Lower shell of a hinged case that earths one 300 ±0.2 mm wafer, 0.775 thick, and touches only its outer 3 mm, at -40 to +60 °C. 20,000 a year. In mm from the case's centre at bench level, front -y:
- Wafer underside z 13.4; at the corners, cranked tweezers 30 x 2.5 reach 8 under it.
- Lid skirt lands at z 15, inside 311 square, R56; roof z 19.
- Eight lid fingers, 6 wide, every 45° from 22.5°; tips at radius 152.5, z 11.9.
- Lid pins, 4 diameter, y 165.5, z 16, x ±57.5 to ±87.5, snapped in from behind; lugs x ±65 to ±72.5, cheeks beyond ±87.5.
- Lid hook 9 wide, inner face y -160.4; barb tip y -158.8, z 5.9, sloping 10°.
- Lid below in a stack: groove 264 square, 4 wide, 1.5 deep; ridge 306 square.

The lid pulls up with 5 N; opening takes 30 N.

The wafer needs an edge-only seat that also drains charge, so I mould the shell in carbon-filled PP.

- **Seat:** a cone falls away inward and touches only the lower edge. The pocket is 302 mm across, because PP takes off about 1.9 mm at -40 °C; a 300.2 mm wafer then just touches.
- **Ring:** near upright for 2.5 mm above the seat, with a lead-in above. Eight notches, 8 mm wide, clear the fingers; four lanes, 37.5 mm wide, leave 3.4 mm for the tweezers.
- **Rim:** a 3.5 mm tongue stands 0.7 mm inside the skirt.
- **Hinges:** per pin, two jaws below and one above, staggered so that the mould needs no slides. Mouths face the rear, so the lid's upward pull meets a solid jaw.
- **Front:** the catch takes 1.2 mm of barb. Two thumb tabs flank it, to hold the base down.
- **Underside:** a 264 mm frame stiffens the 2.5 mm plate and drops into the groove below; four runners pass outside the ridge.

The part in CadQuery (millimetres):

```python
"""Base."""

from math import atan2, cos, radians, sin, tan
import cadquery as cq

PLATE, WALL, BLEND = 2.5, 2, 1  # both shells have the same plate, so that they shrink alike
DRAFT, BACK_DRAFT = 1, 2  # more on the backs of the shells, which leave their moulds first
SIDE, CORNER = 317, 59  # over the ledge of the base
SEAM_Z = 15  # the skirt of the lid lands on the ledge here
RIB_W = 2  # at the root, inside the plate
DIMPLE_D, DIMPLE_DEPTH = 3.6, 1.1  # left on each back where the sprue is spotted off
MARK_DEPTH = 0.15  # ejector marks
SIDE_MARK_R = 135
CORNER_MARK_D, CORNER_MARK_AT = 16, (93, 140)
POCKET_R, SEAT_Z, SEAT_ROUND = 151, 13.5, 0.4  # wafer pocket 300, with the 1.9 that PP shrinks down to -40 C
WELL_R, WELL_Z, WELL_FLOOR_Z, WELL_LEAN = 95.5, 7.5, 4.5, 1
DECK_R, DECK_Z = 152.5, 11.5
TONGUE_INSET, RIM_Z, RIM_ROUND = 3.7, 18.5, 0.6
RING_LEAD, RING_TOP, RING_W = 1.7, 1.4, 3.4
RING_LAND, LAND_DRAFT = 2.5, 3  # upright wall beside the wafer's edge
BRIDGE_L = 70  # ring and rim are one along this length of each side
CORING_R, CORING_GAP = 152.3, 30  # hollows under the bridges, against sink
NOTCH_W, NOTCH_L, NOTCH_RAMP, NOTCH_LEAN = 8, 5, 22, 3
LANE_W, LANE_Z, LANE_R = 37.5, 10, 142
LANE_RAMP, UNDER_RAMP, LANE_LEAN, LANE_ROUND = 12, 26, 10, 0.8
CONE_MARK_D, LANE_MARK_R = 18, 122.5
THUMB_ROOT, THUMB_TIP, THUMB_OUT, THUMB_ROUND = (20, 67), (25, 58), 8.5, 5
FOOT_R, FOOT_L, FOOT_FRAME = 154, 196, 264  # four runners and a square frame
TIE_L = 70  # four ribs that lead the load from the hinges into the dish
RIB_Z = 32
HINGE_Y = 165.5
HINGE_X = 57.5
KNUCKLE = 7.5
END_PLAY = 0.3
HINGE_Z = RIB_Z / 2  # half the shut height, so that both shells lie flat when open
PIN_D, LUG_R, LUG_PLAY = 4, 3, 0.5
JAW_WALL, JAW_LIP, JAW_REACH, JAW_FLARE = 2, 1.7, 2.7, 0.7
JAW_PLAY, JAW_BARB = 0.2, 0.35  # the pin snaps in from behind, and then turns freely
BRACE_ROOT, BRACE_TIP = 9, 5.5  # depths of the rib under each jaw
CATCH_W, CATCH_OUT = 9.5, 1.5
BARB = 1.2
LOCK_Z = 6.3
LOCK_ANGLE = 10
CUSHIONS = 8
QUARTERS = (0, 90, 180, 270)
PITCH = 360 / CUSHIONS
UNDER_Z, WELL_UNDER_Z = DECK_Z - PLATE, WELL_FLOOR_Z - PLATE
ROOT_Z = DECK_Z - 0.3  # what hangs under the base starts here, inside both deck and dish
CATCH_Y = -SIDE / 2 - CATCH_OUT
LOWER_JAWS_X, UPPER_JAWS_X, HINGES_X = [[side * (HINGE_X + k * KNUCKLE) for side in (-1, 1) for k in knuckles]
                                        for knuckles in ((0.5, 2.5), (3.5,), (2,))]
JAW_W = KNUCKLE - 2 * END_PLAY
BORE_R = (PIN_D + JAW_PLAY) / 2
JAW_R = BORE_R + JAW_WALL
HINGE_RISE = HINGE_Z - SEAM_Z


def rise(run, angle):
    return run * tan(radians(angle))


def level(z, y=0):
    return cq.Workplane("XY", origin=(0, y, z))


def facing_down(z):
    return cq.Workplane(cq.Plane((0, 0, z), (1, 0, 0), (0, 0, -1)))


def across_hinge(x):
    """A workplane square to the hinge, with its origin on the hinge's axis."""
    return cq.Workplane("YZ", origin=(x, HINGE_Y, HINGE_Z))


def rounded_square(side, radius):
    return cq.Sketch().rect(side, side).vertices().fillet(radius).reset()


def outline(inset):
    """The rounded square of the case, so far inside the edge of the ledge."""
    return rounded_square(SIDE - 2 * inset, CORNER - inset)


def around(part, count, start):
    """Copies of a part, evenly spaced about the z axis."""
    solid = part.solids().val()
    turns = [start + i * 360 / count for i in range(count)]
    return cq.Workplane(obj=cq.Compound.makeCompound(
        [solid.moved(cq.Location(cq.Vector(0, 0, 0), cq.Vector(0, 0, 1), turn)) for turn in turns]))


def cone_mark(r, inner, outer):
    """A disc at radius r that lies flat on the cone through the (r, z) points inner and outer, drawn upward."""
    slope = atan2(outer[1] - inner[1], outer[0] - inner[0])
    centre = cq.Vector(r, 0, inner[1] + (r - inner[0]) * tan(slope))
    rim = cq.Wire.makeCircle(CONE_MARK_D / 2, centre, cq.Vector(-sin(slope), 0, cos(slope)))
    return cq.Workplane(obj=cq.Solid.extrudeLinear(cq.Face.makeFromWires(rim), cq.Vector(0, 0, 1)))


def trough(r, length, width, floor_z, top_z, ramp, lean):
    """A trough from r outward along x, with leaning sides and a ramp at its inner end."""
    brim = width / 2 + rise(top_z - floor_z, lean)
    ramp_l = (top_z - floor_z) / tan(radians(ramp))
    side_view = (
        cq.Workplane("XZ")
        .polyline([(r, floor_z), (r + length, floor_z), (r + length, top_z), (r - ramp_l, top_z)])
        .close()
        .extrude(width, both=True)
    )
    return (
        cq.Workplane("YZ")
        .polyline([(-width / 2, floor_z), (width / 2, floor_z), (brim, top_z), (-brim, top_z)])
        .close()
        .extrude(r + length)
        .intersect(side_view)
    )


def lanes(top_z, length=SIDE / 4, grow=0, ramp=LANE_RAMP):
    """A trough into each corner; grown, they are the troughs' undersides."""
    lane = trough(LANE_R - grow, length, LANE_W + 2 * grow, LANE_Z - grow, top_z, ramp, LANE_LEAN)
    lane = lane.edges("<Z").fillet(LANE_ROUND)
    case = facing_down(RIM_Z).placeSketch(outline(TONGUE_INSET)).extrude(RIM_Z, taper=BACK_DRAFT)
    return around(lane, 4, 45).intersect(case)


def room():
    """The space between dish and rim: deck and lanes, blended into each other and into the rim."""
    space = (
        level(DECK_Z)
        .box(SIDE, SIDE, RIM_Z, centered=(True, True, False))
        .union(lanes(SEAT_Z))
        .intersect(facing_down(RIM_Z).placeSketch(outline(TONGUE_INSET + WALL)).extrude(RIM_Z, taper=DRAFT))
    )
    space = (
        space.edges("%LINE")
        .filter(lambda e: abs(e.Center().z - DECK_Z) < 0.1 and e.Center().Length > SIDE / 2)
        .fillet(LANE_ROUND)
    )
    space = (
        space.edges()
        .filter(lambda e: e.Center().z < DECK_Z + 0.1 and all(v.Center().Length > SIDE / 2 for v in e.Vertices()))
        .fillet(RIM_ROUND)
    )
    return space.cut(level(0).circle(DECK_R).extrude(RIM_Z, both=True))


inside, ring_gaps = room(), lanes(RIM_Z, length=SIDE / 2 - LANE_R)
lane_undersides = lanes(ROOT_Z, grow=PLATE, ramp=UNDER_RAMP)
notch = trough(POCKET_R, NOTCH_L, NOTCH_W, DECK_Z, RIM_Z + 1, NOTCH_RAMP, NOTCH_LEAN)
notch_underside = trough(POCKET_R, NOTCH_L, NOTCH_W + WALL, UNDER_Z, ROOT_Z, NOTCH_RAMP, LANE_LEAN)

# Tray: a wall up to the seam, a tongue above it, and a deck that stays in the corners
base = (
    facing_down(SEAM_Z)
    .placeSketch(outline(TONGUE_INSET))
    .extrude(SEAM_Z - UNDER_Z, taper=BACK_DRAFT)
    .union(level(SEAM_Z).placeSketch(outline(TONGUE_INSET)).extrude(RIM_Z - SEAM_Z, taper=DRAFT))
    .cut(level(0).circle(DECK_R).extrude(RIM_Z, both=True))
    .union(lane_undersides)
)
grow = rise(ROOT_Z, BACK_DRAFT)
frame = (
    facing_down(ROOT_Z)
    .placeSketch(rounded_square(FOOT_FRAME + RIB_W, BLEND + RIB_W))
    .extrude(ROOT_Z, taper=BACK_DRAFT)
    .cut(
        level(0)
        .placeSketch(rounded_square(FOOT_FRAME - RIB_W + 2 * grow, BLEND + grow))
        .extrude(ROOT_Z, taper=BACK_DRAFT)
    )
)
base = base.union(frame)  # it keeps the base from bowing
ties = (
    facing_down(ROOT_Z)
    .pushPoints([(x, TIE_L / 2 - FOOT_R) for x in LOWER_JAWS_X])
    .rect(RIB_W, TIE_L)
    .extrude(ROOT_Z - WELL_UNDER_Z, taper=BACK_DRAFT)
)
base = (
    base.union(ties)
    .cut(cq.Workplane(obj=cq.Solid.makeCone(WELL_R, POCKET_R, SEAT_Z - WELL_Z,
                                            cq.Vector(0, 0, WELL_Z - PLATE / 2))))  # the ties end inside the dish
    .cut(inside)
)
base = base.edges(">Z").fillet(RIM_ROUND)

# Dish and locating ring: a lead-in steers the wafer between upright walls, onto a cone that falls away to the well
crest_r, ring_r = POCKET_R + RING_LEAD, POCKET_R + RING_W
section = [(0, WELL_UNDER_Z + DIMPLE_DEPTH), (DIMPLE_D / 2, WELL_UNDER_Z),
           (WELL_R + WALL - WELL_LEAN, WELL_UNDER_Z), (WELL_R + WALL, WELL_Z - PLATE),
           (CORING_R, SEAT_Z - PLATE), (DECK_R, UNDER_Z), (ring_r, UNDER_Z),
           (ring_r, DECK_Z), (crest_r + RING_TOP, RIM_Z), (crest_r, RIM_Z),
           (POCKET_R + rise(RING_LAND, LAND_DRAFT), SEAT_Z + RING_LAND), (POCKET_R, SEAT_Z),
           (WELL_R, WELL_Z), (WELL_R - WELL_LEAN, WELL_FLOOR_Z), (0, WELL_FLOOR_Z)]
dish = (
    cq.Sketch()
    .polygon(section + section[:1])
    .vertices(cq.selectors.BoxSelector((WELL_R - PLATE, 0, -1), (WELL_R + PLATE, SEAT_Z, 1)))
    .fillet(BLEND)
    .reset()
    .vertices(">Y")
    .fillet(RIM_ROUND)
    .reset()
    .vertices(cq.selectors.NearestToPointSelector((POCKET_R, SEAT_Z, 0)))
    .fillet(SEAT_ROUND)
    .reset()
)
base = base.union(cq.Workplane("XZ").placeSketch(dish).revolve(360, (0, 0, 0), (0, 1, 0)))

# Bridges between ring and rim, cored out from below
bridges = (
    level(ROOT_Z)
    .rect(SIDE - 2 * TONGUE_INSET - WALL, BRIDGE_L)
    .extrude(RIM_Z - ROOT_Z)
    .cut(level(0).circle(crest_r + RING_TOP / 3).extrude(2 * RIM_Z))
)
base = base.union(bridges).union(bridges.rotate((0, 0, 0), (0, 0, 1), 90))
grow = rise(SEAM_Z, BACK_DRAFT)
near, far = CORING_GAP / 2, BRIDGE_L / 2 - WALL
coring = (
    level(0, (near + far) / 2)
    .rect(SIDE - 2 * (TONGUE_INSET + WALL) + 2 * grow, far - near + 2 * grow)
    .extrude(SEAM_Z, taper=BACK_DRAFT)
    .cut(cq.Workplane(obj=cq.Solid.makeCone(CORING_R - grow, CORING_R, SEAM_Z)))
)
for turn in QUARTERS:
    base = base.cut(coring.rotate((0, 0, 0), (0, 0, 1), turn))

# Runners under the side walls; they keep the well and its gate off the bench
runners = (
    facing_down(SEAM_Z - WALL)
    .polarArray(FOOT_R, 0, 360, 4)
    .slot2D(FOOT_L, RIB_W, 90)
    .extrude(SEAM_Z - WALL, taper=BACK_DRAFT)
)
base = base.union(runners)

# The lanes let tweezers or a thin wand under the wafer's edge; eight notches clear the free fingers
base = (
    base.cut(ring_gaps)
    .union(around(notch_underside, CUSHIONS, PITCH / 2))
    .cut(around(notch, CUSHIONS, PITCH / 2))
)

# Ledge, with two thumb tabs in front and two hinge leaves behind
tab = (
    level(SEAM_Z)
    .polyline([(THUMB_ROOT[0], -SIDE / 2), (THUMB_TIP[0], -SIDE / 2 - THUMB_OUT),
               (THUMB_TIP[1], -SIDE / 2 - THUMB_OUT), (THUMB_ROOT[1], -SIDE / 2)])
    .close()
    .extrude(-WALL)
)
leaves = (
    level(SEAM_Z)
    .pushPoints([(x, HINGE_Y - LUG_R - LUG_PLAY - KNUCKLE / 2) for x in HINGES_X])
    .rect(4 * KNUCKLE - 2 * END_PLAY, KNUCKLE)
    .extrude(-WALL)
)
ledge = (
    level(SEAM_Z)
    .placeSketch(outline(0))
    .extrude(-WALL)
    .union(tab)
    .union(tab.mirror("YZ"))
    .edges("|Z")
    .filter(lambda e: abs(e.Center().x) < THUMB_ROOT[1] + 1)
    .fillet(THUMB_ROUND)
    .union(leaves)
    .cut(level(SEAM_Z).placeSketch(outline(TONGUE_INSET + WALL / 2)).extrude(-WALL))
)
base = base.union(ledge)

# Catch: a lead-in above, the locking face below
under_z = LOCK_Z - rise(2 * BARB, LOCK_ANGLE)
catch = (
    cq.Workplane("YZ")
    .polyline([(-FOOT_R, SEAM_Z), (CATCH_Y + BARB, SEAM_Z), (CATCH_Y, SEAM_Z - 2 * BARB), (CATCH_Y, LOCK_Z),
               (CATCH_Y + 2 * BARB, under_z), (-FOOT_R, under_z)])
    .close()
    .extrude(CATCH_W / 2, both=True)
)
catch_coring = (
    level(-WALL, TONGUE_INSET / 2 - SIDE / 2)
    .rect(CATCH_W - 2 * WALL + 2 * grow, WALL + 2 * grow)
    .extrude(SEAM_Z, taper=BACK_DRAFT)
)
base = base.union(catch).cut(catch_coring)

# Six jaws, open to the rear; lower and upper ones stand side by side, so that the mould needs no slides
lip = PIN_D / 2 - JAW_BARB
half = [(0, 0), (0, lip), (JAW_LIP, lip), (JAW_REACH, lip + JAW_FLARE),
        (JAW_REACH, 2 * JAW_R), (-2 * JAW_R, 2 * JAW_R), (-2 * JAW_R, 0)]
for places, side, brace_y in ((LOWER_JAWS_X, -1, 0), (UPPER_JAWS_X, 1, -LUG_R)):
    for x in places:
        jaw = (
            across_hinge(x)
            .circle(JAW_R)
            .circle(BORE_R)
            .extrude(JAW_W / 2, both=True)
            .intersect(across_hinge(x).polyline([(y, side * z) for y, z in half]).close().extrude(JAW_W, both=True))
        )
        stem = (
            across_hinge(x)
            .center(-BORE_R - JAW_WALL / 2, -(HINGE_RISE + WALL) / 2)
            .rect(JAW_WALL, HINGE_RISE + WALL)
            .extrude(JAW_W / 2, both=True)
        )
        brace = (
            across_hinge(x)
            .polyline([(-BORE_R, -WALL), (FOOT_R - HINGE_Y, -WALL), (FOOT_R - HINGE_Y, -BRACE_ROOT),
                       (brace_y, -BRACE_TIP), (brace_y, -LUG_R)])
            .close()
            .extrude(WALL / 2, both=True)
        )
        base = base.union(jaw.union(stem)).union(brace)

# Ejector marks, clear of the seat
cone = (WELL_R, WELL_Z - MARK_DEPTH), (POCKET_R, SEAT_Z - MARK_DEPTH)
base = base.cut(around(cone_mark(SIDE_MARK_R, *cone), 4, 0)).cut(around(cone_mark(LANE_MARK_R, *cone), 4, 45))
for a, b in (CORNER_MARK_AT, CORNER_MARK_AT[::-1]):
    base = base.cut(level(DECK_Z - MARK_DEPTH).rarray(2 * a, 2 * b, 2, 2).circle(CORNER_MARK_D / 2).extrude(1))

result = base
```
